A greased M8 × 1.25 stainless screw moves a gripper's push rod by 10.2 mm through this nut, with up to 740 N of pull and 0.62 N m of torque. Counted forward from the nut's rear face with the jaws shut, the screw ends at 21 mm, and the rod has an M10 × 1 male thread from 23 to 27.5 mm and a 12 mm collar that seats on the nut's front. It slides in a 25 mm bore with room for 30 mm of length, and two opposite 3 × 8 mm pins, 3 mm from the rear face, must reach 13.8 mm radius to run in the bore's slots; 1,500 a year.

A stainless screw seizes easily in a steel or stainless nut, so this one is phosphor bronze, turned and tapped from bar.

The M8 thread is 11 mm long, almost nine turns. At 740 N its flanks bear with about 5.5 MPa. Ahead of it the bore opens to 9 mm, so the screw's end runs free. The last 7 mm are tapped M10 × 1 for the rod. Over that thread the body is 12.6 mm across and leaves 46 mm², which carries 16 MPa. The whole nut is 29 mm long.

The rear 6 mm are a 22 mm flange, which gives the guide pins 5.2 mm of reamed press seat. The seats stop at 5.8 mm radius, and even the drill's point stays clear of the M8 thread. The pins then stand out to 13.8 mm, with 23 N on each. The flange keeps 1.5 mm of clearance to the bore all round.

The part in CadQuery (millimetres):

```python
"""Lead nut, along z toward the gripper's jaws; its rear face lies at z = 157.5."""

import cadquery as cq

NUT_BACK = 157.5
NUT_FRONT = 186.5
GUIDE_PIN = 160.5
GUIDE_SEAT = 5.8  # the 8 mm pins are pressed down to this radius, and stand out to 13.8
DRILL = 2.8
REAM = 2.97


def pin(d, start, end):
    """A cylinder along z, from start to end."""
    return cq.Workplane("XY", origin=(0, 0, start)).circle(d / 2).extrude(end - start)


flange = pin(22, NUT_BACK, NUT_BACK + 6).edges("%CIRCLE").chamfer(0.4)
sleeve = pin(12.6, NUT_BACK, NUT_FRONT).faces(">Z").edges().chamfer(0.3)

# reamed down to the seat, with the drill's point below it
guide_hole = (
    cq.Workplane("YZ", origin=(0, 0, GUIDE_PIN))
    .polyline([
        (11.5, 0),
        (11.5, REAM / 2),
        (GUIDE_SEAT, REAM / 2),
        (GUIDE_SEAT, DRILL / 2),
        (GUIDE_SEAT - 0.3 * DRILL, 0),
    ])
    .close()
    .revolve(360, (0, 0), (1, 0))
)

result = (
    flange.union(sleeve)
    .cut(pin(8, NUT_BACK, NUT_FRONT))
    .cut(pin(9, 168.5, NUT_FRONT))
    .cut(pin(10, 179.5, NUT_FRONT))
    .cut(guide_hole)
    .cut(guide_hole.mirror("XZ"))
)
```
